Front of a cabinet servo drive with 540 V inside. In mm: x from the middle, z from the underside, depth from the front face.

- Closes a plastic case, 80 by 170 with 2.1 walls, whose rim lies at depth 15. Each side has, in seats 1.15 deep, barbs 8.8 wide and 0.8 high, 5.2 behind the rim, at z 21.6 and 148.4.
- Gives access to: digits 30 × 10 (3.3, 160.5) under a film 34 × 15 × 0.5; five 4.8 keys, pitch 6.7, about (3.3, 148); USB-C (14.9, 128.5); D-sub, posts 47 apart (10.2, 70.3); encoder socket (9.9, 28.3); earth lug, 19.8 × 8.2 where it passes the face (10.4, 8.3); latched terminals 12 × 99 (-27, 71).
- Carries the display board at depth 7.5, screwed at (-10.2, 140.3) and (16.8, 140.3).
- Comes off with no more than a small screwdriver, but not when the drive is gripped by its sides.
- 10,000 a year.

So many openings in one thin shell call for moulding. PC-ABS V0 is tough enough for snaps and puts itself out.

The shell is 15 deep with 2 mm walls. Two loops a side, 1 thick, reach 9.3 over the case; their eyes, 3.6 by 9.4, drop over the barbs. A slide at each side of the mould forms them.

A grip could press the case's walls inward and free the barbs. Nine ribs a side therefore reach 6 into the case and back its rim, with 0.15 of play.

The earth lug's opening, 21 by 10.6, leaves it 0.6 of play at the sides and 1.2 above and below, so the lug doesn't guide the cover. The ribs hold the cover sideways within 0.15, and the barbs, 8.8 wide in eyes of 9.4, hold it up and down within 0.3, but only to the case. The terminals are fixed to the heat sink, on which the case has another 0.3 up and down. That makes 0.6, and the terminals get only 0.5, so as drawn the cover can bear on them. The lug's opening must shrink to 20.4 by 8.8: the lug is cast on the heat sink, and with 0.3 all round it stops the cover before the terminals do. Two bosses hold the display board at its depth, cored for 2.2 tapping screws. A recess 0.6 deep sinks the film. Inside corners are rounded, 1.8 between the walls and 1 behind the face. Shallow grooves mark the face.

The model, in CadQuery:

```python
"""Front cover."""

import math
import cadquery as cq

DRIVE_W = 80
DRIVE_H = 170
SEAM_Y = 15
CASE_WALL = 2.1
FRONT_WALL = 2
CASE_BLEND, FRONT_BLEND = (1.8, 1.5), 1  # inside corners between the walls (1.8; the 1.5 is for the case and not used here), and behind the face: half a wall at least
GROOVE_W, GROOVE_H = 0.8, 0.4
BAND_Z = 144.5
BAND_PITCH = 2.05
BAND_LINES = 5
LOOP_Z, LOOP, LOOP_T, LOOP_EYE, LOOP_EYE_Y = (21.6, 148.4), (9.3, 16.2), 1, (3.6, 9.4), 20.2
COVER_RIBS = [*[z + k * 9 for z in LOOP_Z for k in (-1, 0, 1)], 59.5, 82.4, 105.3]  # they back the case's rim
COVER_RIB, COVER_RIB_L, COVER_RIB_PLAY = (2.1, 1.3), 6, 0.15  # height and thickness, and how far past the seam
FACETS, FRONT_LINES = ((-34.5, 0.6), (23, 1.5)), (-34.5, -16.7, 23)
PANEL_X, WINDOW, WINDOW_Z, WINDOW_T = 3.3, (34, 15), 161, 0.5
KEYS, KEY_PITCH, KEY_Z, KEY_D = 5, 6.7, 148, 4.8
KEY_X = [PANEL_X + (k - (KEYS - 1) / 2) * KEY_PITCH for k in range(KEYS)]
USB_AT, DSUB_AT, FEEDBACK_AT = (14.9, 128.5), (10.2, 70.3), (9.9, 28.3)
DSUB_POSTS = 47  # IEC 60807 shell B
BLANKS = [((8, 110.5), (15, 9)), ((-26.7, 8.2), (12.6, 9.4))]
EARTH_AT = (10.4, 8.3)
EARTH_LUG = (20.4, 10)  # the opening less LUG_PLAY; the lug itself tapers, and is 19.8 by 8.2 in the face
TERMINAL_X = -33
TERMINAL_W = 12
TERMINAL_TOP = 120.5
TERMINAL_PITCH = 7.62
TERMINAL_POLES = (9, 4)
LATCH = (1.4, 4.4)
LATCH_POLES = ((1, 7), (2,))
SOCKET_PLAY = 0.5
LUG_PLAY = 0.3
DISPLAY_Y = 7.5
DISPLAY_POSTS = [(-10.2, 140.3), (16.8, 140.3)]
DIGITS = (30, 10, 5)
DIGITS_Z = 160.5


def tan(degrees):
    return math.tan(math.radians(degrees))


def block(x, y, z):
    """A box from three pairs of limits."""
    size = [abs(b - a) for a, b in (x, y, z)]
    return cq.Workplane("XY").box(*size, centered=False).translate((min(x), min(y), min(z)))


def about(middle, size):
    return middle - size / 2, middle + size / 2


def front(y):
    """A workplane at that depth which has the drive's X and Z."""
    return cq.Workplane("XZ", origin=(0, y, 0))


def rounded(at, size, radius, depth):
    """A block from the face inwards, with round corners."""
    return front(0).center(*at).rect(*size).extrude(-depth).edges("|Y").fillet(radius)


def front_cover_body(wall):
    """The front cover's outside, or with a wall its room."""
    side, (left, right) = DRIVE_W / 2, FACETS
    width, height, depth = DRIVE_W - 2 * wall, DRIVE_H - 2 * wall, SEAM_Y - wall
    draft = 2 * depth * tan(0.7)
    body = (
        front(SEAM_Y)
        .center(0, DRIVE_H / 2)
        .rect(width, height)
        .workplane(offset=depth)
        .rect(width - draft, height - draft)
        .loft()
    )
    for s, (x, back) in ((-1, left), (1, right)):
        facet = (
            cq.Workplane("XY")
            .polyline([(x, wall), (s * side, wall + back), (s * side, wall - 1), (x, wall - 1)])
            .close()
            .extrude(DRIVE_H)
        )
        body = body.cut(facet)
    if wall:
        body = body.edges().filter(lambda e: e.BoundingBox().ylen > SEAM_Y / 2).fillet(CASE_BLEND[0])
        body = (
            body.edges()
            .filter(lambda e: e.BoundingBox().ymax < SEAM_Y / 2)
            .filter(lambda e: not any(abs(e.Center().x - x) < 0.1 for x, _ in FACETS))
            .fillet(FRONT_BLEND)
        )
    return body


TERMINAL_Z = [TERMINAL_TOP - (k + 0.5) * TERMINAL_PITCH for k in range(sum(TERMINAL_POLES))]


def front_openings(depth):
    tall = sum(TERMINAL_POLES) * TERMINAL_PITCH
    latches = [(TERMINAL_X + TERMINAL_W, TERMINAL_Z[first + k]) for first, poles in zip((0, TERMINAL_POLES[0]), LATCH_POLES) for k in poles]
    return [
        front(0).center(PANEL_X, DIGITS_Z).rect(DIGITS[0], DIGITS[1]).extrude(-depth),
        front(0).pushPoints([(x, KEY_Z) for x in KEY_X]).circle(KEY_D / 2 + 0.2).extrude(-depth),
        rounded((USB_AT[0] - 0.5, USB_AT[1]), (6.4, 11.4), 2.2, depth),
        rounded(DSUB_AT, (10.6, DSUB_POSTS + 8.4), 4, depth),
        front(0).center(*FEEDBACK_AT).rect(15, 10.4).extrude(-depth),
        front(0).center(*FEEDBACK_AT).rect(20.6, 6).extrude(-depth),
        rounded(EARTH_AT, (EARTH_LUG[0] + 2 * LUG_PLAY, EARTH_LUG[1] + 2 * LUG_PLAY), 1, depth),
        front(0)
        .center(TERMINAL_X + TERMINAL_W / 2, TERMINAL_TOP - tall / 2)
        .rect(TERMINAL_W + 2 * SOCKET_PLAY, tall + 2 * SOCKET_PLAY)
        .extrude(-depth),
        front(0).pushPoints(latches).rect(2 * (LATCH[0] + SOCKET_PLAY), LATCH[1] + 2 * SOCKET_PLAY).extrude(-depth),
    ]


def front_lines(depth):
    """Grooves in the face: three upright lines, the keys' fields and two blanked openings."""
    top = WINDOW_Z - WINDOW[1] / 2
    fields = [(x + KEY_PITCH / 2, top - 5.2) for x in (KEY_X[0] - KEY_PITCH, *KEY_X)]
    bands = [(x, BAND_Z + k * BAND_PITCH) for x in (FRONT_LINES[1] + 1.6, FRONT_LINES[2] - 1.4) for k in (0, BAND_LINES - 1)]
    lines = [
        front(0).pushPoints([(x, DRIVE_H / 2) for x in FRONT_LINES]).rect(GROOVE_W, DRIVE_H).extrude(-depth),
        front(0).pushPoints(fields).rect(0.6, 10.4).extrude(-depth),
        front(0).pushPoints(bands).rect(3.2, GROOVE_W).extrude(-depth),
    ]
    for at, size in BLANKS:
        outer = rounded(at, (size[0] + GROOVE_W, size[1] + GROOVE_W), 1.4, depth)
        inner = rounded(at, (size[0] - GROOVE_W, size[1] - GROOVE_W), 0.6, depth)
        lines.append(outer.cut(inner))
    return lines


def snap_loop(z):
    outside, inside, end = DRIVE_W / 2, DRIVE_W / 2 - LOOP_T - 0.1, SEAM_Y + LOOP[0]
    loop = (
        cq.Workplane("XY", origin=(0, 0, z - LOOP[1] / 2))
        .polyline([(inside, SEAM_Y), (outside, SEAM_Y), (outside, end), (inside + LOOP[0] * tan(0.7), end)])  # drafted
        .close()
        .extrude(LOOP[1])
        .edges("|X and >Y")
        .fillet(1.2)
    )
    eye = cq.Workplane("YZ", origin=(0, LOOP_EYE_Y, z)).rect(*LOOP_EYE).extrude(DRIVE_W)
    return loop.cut(eye)


def cover_rib(z):
    """It reaches into the case, so that a hand's grip can't press the barbs out of the loops."""
    (high, thick), wall, rim, end = COVER_RIB, DRIVE_W / 2 - FRONT_WALL + 0.5, DRIVE_W / 2 - CASE_WALL - COVER_RIB_PLAY, SEAM_Y + COVER_RIB_L
    rib = (
        cq.Workplane("XY", origin=(0, 0, z - thick))
        .polyline([
            (rim - high - 0.3, FRONT_WALL - 0.2),
            (wall, FRONT_WALL - 0.2),
            (wall, SEAM_Y - 0.5),
            (rim, SEAM_Y - 0.5),
            (rim - 0.1, end - 1.5),
            (rim - 0.9, end),
            (rim - high, end),
        ])
        .close()
        .extrude(2 * thick)
    )
    draft = front(end).center(rim, z).rect(4 * high, thick - 0.2).extrude(end, taper=-0.6)
    return rib.intersect(draft)


side = DRIVE_W / 2
cover = front_cover_body(0).cut(front_cover_body(FRONT_WALL))
for x, z in DISPLAY_POSTS:
    post = cq.Solid.makeCone(2.4, 2.3, DISPLAY_Y - FRONT_WALL, cq.Vector(x, FRONT_WALL, z), cq.Vector(0, 1, 0))
    bore = cq.Solid.makeCone(0.93, 0.87, DISPLAY_Y - FRONT_WALL + 0.4, cq.Vector(x, DISPLAY_Y, z), cq.Vector(0, -1, 0))
    cover = cover.union(cq.Workplane(obj=post)).cut(cq.Workplane(obj=bore))
for tool in front_openings(FRONT_WALL + FRONT_BLEND) + front_lines(GROOVE_H):
    cover = cover.cut(tool)
cover = cover.cut(block(about(PANEL_X, WINDOW[0] + 0.3), (0, WINDOW_T + 0.1), about(WINDOW_Z, WINDOW[1] + 0.3)))
for shape in [*map(snap_loop, LOOP_Z), *map(cover_rib, COVER_RIBS)]:
    cover = cover.union(shape).union(shape.mirror("YZ"))
for s in (1, -1):
    for k in (0, BAND_LINES - 1):
        cover = cover.cut(block((s * (side - GROOVE_H - 0.1), s * side), (0, SEAM_Y - 0.6), about(BAND_Z + k * BAND_PITCH, GROOVE_W)))

result = cover
```
